This part closes the top of a track frame, between two side plates 954 mm long whose inner faces are 156 mm apart. Sizes are from the frame's middle, forward positive. A take-up bracket bolts on with four M8 at -178 and -134, 59 mm to each side; it takes 3 kN lengthwise, 25 mm above the surface. A guide tube 70 mm wide stands on the part from -394 to -276. The bracket's 24 mm nuts, between -185 and -208, are turned by a spanner that dips below the surface. A roller post bolts on with four M8 at 64 and 168, 22 mm to each side. At the rear an idler rim, 20 mm wide, can move up to 29 mm into the frame at this height. Rocking bogies strike the underside 2 to 8 mm from the side plates. Mud and rain; 300 a year.

Everything here is a flat outline with openings, so it is laser-cut from 4 mm mild steel, 954 x 156, and welded between the side plates. The bogies' blows land within 8 mm of those welds, and the bracket's bolts sit 19 mm from them, so these heavy loads hardly have to cross the plate and 4 mm is enough.

The rear notch is 30 mm wide and 56 deep. That leaves 5 mm on each side of the idler's rim and 27 mm ahead of it when it is drawn fully in.

A window of 36 x 60 mm with 4 mm corners, centred at -194, lets the spanner's jaws swing under the two nuts. It stops well short of the bracket's bolts at the sides.

The eight bolt holes are 9 mm, plain clearance for M8 with nuts below, so the plate needs no threads and is finished when it leaves the laser.

The model, in CadQuery:

```python
"""Track top."""

import cadquery as cq

SIDES = (-1, 1)  # right, left
THIN = 4
PLATE = 6
CLEAR = {3: 3.4, 4: 4.5, 5: 5.5, 6: 6.6, 8: 9, 10: 11, 12: 13, 16: 17.5}
CARRIAGE_X = -24
CARRIAGE_L = 954
CARRIAGE_W = 168
CARRIAGE_IN = CARRIAGE_W - 2 * PLATE
IDLER_NOTCH = (56, 30)
BRACKET_X = -200
BRACKET_BOLTS = (44, 118)
BRACKET_FOOT_X = BRACKET_X + 20
SPANNER_ROOM = (36, 60)  # room for the jaws under the nuts
SPANNER_X = BRACKET_X - SPANNER_ROOM[0] / 2
CARRIER_X = 92
POST_BOLTS = (104, 44)


def grid(length, width, x=0, y=0):
    return [(x + a * length / 2, y + b * width / 2) for a in SIDES for b in SIDES]


TOP_BOLTS = grid(*BRACKET_BOLTS, BRACKET_FOOT_X) + grid(*POST_BOLTS, CARRIER_X)

idler_notch = (
    cq.Workplane("XY")
    .center(-CARRIAGE_L / 2, 0)
    .rect(2 * IDLER_NOTCH[0], IDLER_NOTCH[1])
    .extrude(THIN)
    .edges("|Z")
    .fillet(6)
)
spanner_room = (
    cq.Workplane("XY")
    .center(SPANNER_X - CARRIAGE_X, 0)
    .rect(*SPANNER_ROOM)
    .extrude(THIN)
    .edges("|Z")
    .fillet(4)
)

result = (
    cq.Workplane("XY")
    .rect(CARRIAGE_L, CARRIAGE_IN)
    .extrude(THIN)
    .cut(idler_notch)
    .cut(spanner_room)
    .faces(">Z")
    .workplane(origin=(0, 0, 0))
    .pushPoints([(x - CARRIAGE_X, y) for x, y in TOP_BOLTS])
    .hole(CLEAR[8])
)
```
